A battery case on an indoor robot car has a small torch, and this part gathers the light of its 5 mm white LED into a forward beam. It sits in a round seat 16.3 mm in diameter, between a flat 16 mm lens at the front and the seat's floor 6.5 mm behind it; the LED comes through the floor on the same axis, its domed tip 1.5 mm behind the lens and its 5.8 mm flange 9.1 mm behind the lens. The LED takes only 0.06 W, so heat is no concern, and we need 30 a year.

The part is a mirror first, so I want a metal that polishes bright without plating. 6061 aluminium does, and it turns from bar in one chucking with the mouth outward, which keeps bowl and outside diameter on one axis.

The outside is 16 mm, a 0.3 mm slip fit in the seat, and the length of 6.5 mm fills the space, so the lens holds it with no fastener of its own. The throat is 5.5 mm: the LED's dome passes with 0.25 mm all round, while the flange stays behind.

From there the bowl opens on a 12 mm radius to a 14 mm mouth. A plain arc isn't a true parabola, so the beam is soft, which suits a light for finding things. A straight neck of 0.8 mm keeps the throat from ending in a knife edge, and a flat rim about 0.7 mm wide supports the lens.

The model, in CadQuery:

```python
"""Torch reflector. z = 0 is its mouth."""

import cadquery as cq

LEAD_IN = 0.3  # chamfer on the outer edge at the mouth
TORCH_D = 16
REFLECTOR_L, REFLECTOR_MOUTH, REFLECTOR_THROAT, REFLECTOR_NECK, BOWL_R = 6.5, 14, 5.5, 0.8, 12

r, mouth, throat, deep = TORCH_D / 2, REFLECTOR_MOUTH / 2, REFLECTOR_THROAT / 2, REFLECTOR_L - REFLECTOR_NECK
reflector = (
    cq.Workplane("XZ")
    .moveTo(mouth, 0)
    .lineTo(r - LEAD_IN, 0)
    .lineTo(r, LEAD_IN)
    .lineTo(r, REFLECTOR_L)
    .lineTo(throat, REFLECTOR_L)
    .lineTo(throat, deep)
    .radiusArc((mouth, 0), BOWL_R)
    .close()
    .revolve(360, (0, 0), (0, 1))
)

result = reflector
```
